Levelling bars on a robot arm swing on pins that are held at one end only. Each pin passes through a 30 mm H7 bore in a casting 56 mm thick. Beyond the casting's face it carries a double-row bearing with a 30 mm bore, 23.8 mm wide and centred 26 mm from that face, inside an eye whose throat is 52 mm across. The bar pulls and pushes across the pin with up to 10 kN, reversing in every cycle. Nothing may work loose, and the bearing must come off for service. The robot has three of them, so 900 a year.

An overhung pin is weakest where it enters the casting. There 10 kN × 26 mm makes 260 N m, and a 30 mm section sees 98 MPa, which 42CrMo4 stands in reversed bending.

A collar 40 mm across and 14 mm long does two jobs: it seats on the casting's face and it sets the bearing's place. It passes through the eye's throat with 6 mm free all round. An M25 × 1.5 thread at each end takes a locknut, one pulling the collar against the casting and the other clamping the bearing's inner ring against the collar. Friction alone wouldn't keep these nuts from working loose under the reversing pull, and the threads have no slot for a tab washer. Both nuts are therefore fitted with medium-strength threadlocker on degreased threads, which still lets them come off for service. It is renewed whenever a nut has been off.

The seat in the casting is ground 0.04 mm oversize so that it can't fret. The bearing's seat is 30.00 mm, so the ring can be drawn off. Both seats end about 3 mm short of the parts on them, so the nuts press on those parts and not on the pin's shoulder. The pin is turned from bar and blackened.

CAD program (CadQuery, mm):

```python
"""Link pin."""

import cadquery as cq

LEAD_IN = 0.8
TIGHT = 0.04
EYE_HALF = 18
EYE_OFFSET = 26
EYE_SEAT = 30
LINK_COLLAR = EYE_OFFSET + EYE_HALF - EYE_SEAT
# The locknuts on both M25 x 1.5 threads are fitted with medium-strength threadlocker
LINK_PIN = [-65, (25, -57), (22.5, -53), (30 + TIGHT, 0), (40, LINK_COLLAR), (30, 35), (22.5, 38.5), (25, 46)]


def shaft_profile(steps):
    """(r, z) along a turned piece, with a lead-in at each end and each free shoulder."""
    radii = [0, *(d / 2 for d, _ in steps[1:]), 0]
    relief = [0 < k < len(radii) - 1 and radii[k - 1] > r < radii[k + 1] for k, r in enumerate(radii)]
    points = []
    for k, z in enumerate([steps[0], *(z for _, z in steps[1:])]):
        a, b = radii[k], radii[k + 1]
        if abs(a - b) < 2 * LEAD_IN or relief[k] or relief[k + 1]:
            points += [(a, z), (b, z)]
        else:
            points += [(a, z), (b - LEAD_IN, z), (b, z + LEAD_IN)] if b > a else [(a, z - LEAD_IN), (a - LEAD_IN, z), (b, z)]
    return points


def turn(steps):
    return cq.Workplane("XZ").polyline(shaft_profile(steps)).close().revolve(360, (0, 0), (0, 1))


pin = turn(LINK_PIN)

result = pin
```
